- Housing over the blade of a mower that mulches, with an occasional side discharge.
- Datum: blade axis in the housing's top face; x left, y rearward.
- Blade: 533 mm long, 56 mm wide, 74 to 90 mm below the datum with its raised teeth.
- Engine on top: 60 mm boss on the axis; three M8 bolts on a 203 mm circle at 90, 210 and 330 degrees from x.
- Stiff hoods and beams above carry engine and housing, by M6 screws at (±55, ±185), (±131, ±50) and (±131, ±152).
- Discharge at 190 degrees, behind a 240 mm wide flap. Its hinge bracket has M5 screws 181 mm out, 40 mm to each side.
- 12 mm cross axles pass 299 mm behind, 37 mm down, and 316 mm ahead, 49 mm down.
- Wet clippings, thrown stones.
- 20 a year.

Twenty a year do not repay a press tool, so the deck is spun from a round DC01 blank over a former. That makes it round, which suits mulching. The wall leans out by 7 degrees and comes off the former freely.

Sheet of 1.5 mm is enough because the hoods and beams carry the engine; resistance to thrown stones is to be tested. The flat top is 444 mm across, so every screw lands on it. A 58 mm shoulder leads into the wall, which stays about 15 mm outside the blade's tips and about 15 mm clear of the rear axle.

The deck is 100 mm deep, 10 mm below the blade. A flared rim, 605 mm across, stiffens the edge. A 70 mm hole clears the engine's boss.

The discharge opening, 150 mm wide and 40 mm high from the rim, is milled after spinning, then all is powder coated.

The part in FreeCAD (millimetres):

```python
"""Deck."""

import math
import FreeCAD as App
import Part
from FreeCAD import Vector

Z = Vector(0, 0, 1)
SIDES = (-1, 1)
CLEAR = {3: 3.4, 4: 4.5, 5: 5.5, 6: 6.6, 8: 9, 10: 11}  # ISO 273 clearance holes
DECK_T = 1.5
DECK_FLAT, DECK_SHOULDER, DECK_LEAN, DECK_H, DECK_LIP, DECK_LIP_R, DECK_HOLE = 222, 58, 7, 100, 11, 6, 70
ENGINE_PCD, ENGINE_BOLTS = 203, (90, 210, 330)  # mower engine flange
CHUTE_TURN, CHUTE_W, CHUTE_H = 190, 150, 40
APRON_BOLTS = ((-55, 185), (55, 185))
BEAM_X = 131
BEAM_BOLTS = (50, 152, 284)
HINGE_U = 210
BRACKET_SCREWS = (-29, 40)


def sin(degrees):
    return math.sin(math.radians(degrees))


def cos(degrees):
    return math.cos(math.radians(degrees))


def polar(r, degrees):
    return r * cos(degrees), r * sin(degrees)


def outline(corners):
    """A polygon of (radius, z) corners; a third number at a corner is its radius. The last corner is sharp."""
    points = [Vector(c[0], 0, c[1]) for c in corners]
    edges = []
    last = points[-1]
    for i, c in enumerate(corners):
        p = points[i]
        if len(c) > 2:
            radius = c[2]
            back = (points[i - 1] - p).normalize()
            ahead = (points[(i + 1) % len(points)] - p).normalize()
            half = back.getAngle(ahead) / 2
            reach = radius / math.tan(half)
            start, end = p + back * reach, p + ahead * reach
            middle = p + (back + ahead).normalize() * (radius / math.sin(half) - radius)
            edges.append(Part.LineSegment(last, start).toShape())
            edges.append(Part.Arc(start, middle, end).toShape())
            last = end
        else:
            edges.append(Part.LineSegment(last, p).toShape())
            last = p
    return Part.Face(Part.Wire(edges))


def turned(corners):
    """Revolves a half section of (radius, z) corners about z."""
    return outline(corners).revolve(Vector(0, 0, 0), Z, 360)


def deck_line(out, depth=DECK_H):
    """Corners of the deck's section, offset outward from its outer face: flat top, shoulder, leaning wall."""
    corner = DECK_FLAT + (DECK_SHOULDER + out) * math.tan(math.radians(45 - DECK_LEAN / 2))
    return [(corner, out, DECK_SHOULDER + out), (corner + (depth + out) * math.tan(math.radians(DECK_LEAN)), -depth)]


def deck_section(out):
    """The same with the flared rim."""
    shoulder, (r, z) = deck_line(out, DECK_H - DECK_T - out)
    return [(DECK_HOLE / 2, out), shoulder, (r, z, DECK_LIP_R - out), (deck_line(0)[1][0] + DECK_LIP_R + DECK_LIP, z)]


HINGE = App.Placement(Vector(*polar(HINGE_U, CHUTE_TURN), 0), App.Rotation(Z, CHUTE_TURN))


def beam_bolts(rows):
    return [(s * BEAM_X, y) for y in rows for s in SIDES]


def deck_holes():
    """(diameter, x, y) of the bolt holes."""
    bracket = [HINGE.multVec(Vector(BRACKET_SCREWS[0], s * BRACKET_SCREWS[1], 0)) for s in SIDES]
    return ([(CLEAR[8], *polar(ENGINE_PCD / 2, a)) for a in ENGINE_BOLTS]
            + [(CLEAR[6], x, s * y) for x, y in (*APRON_BOLTS, *beam_bolts(BEAM_BOLTS[:-1])) for s in SIDES]
            + [(CLEAR[5], p.x, p.y) for p in bracket])


deck = turned(deck_section(0) + deck_section(-DECK_T)[::-1])
cutters = [Part.makeCylinder(d / 2, 3 * DECK_T, Vector(x, y, -2 * DECK_T)) for d, x, y in deck_holes()]
chute = Part.makeBox(100, CHUTE_W, 2 * CHUTE_H,
                     Vector(DECK_FLAT + DECK_SHOULDER - 50, -CHUTE_W / 2, -DECK_H - CHUTE_H))
chute.rotate(Vector(0, 0, 0), Z, CHUTE_TURN)
deck = deck.cut(cutters + [chute])

result = deck
Part.show(result)
```
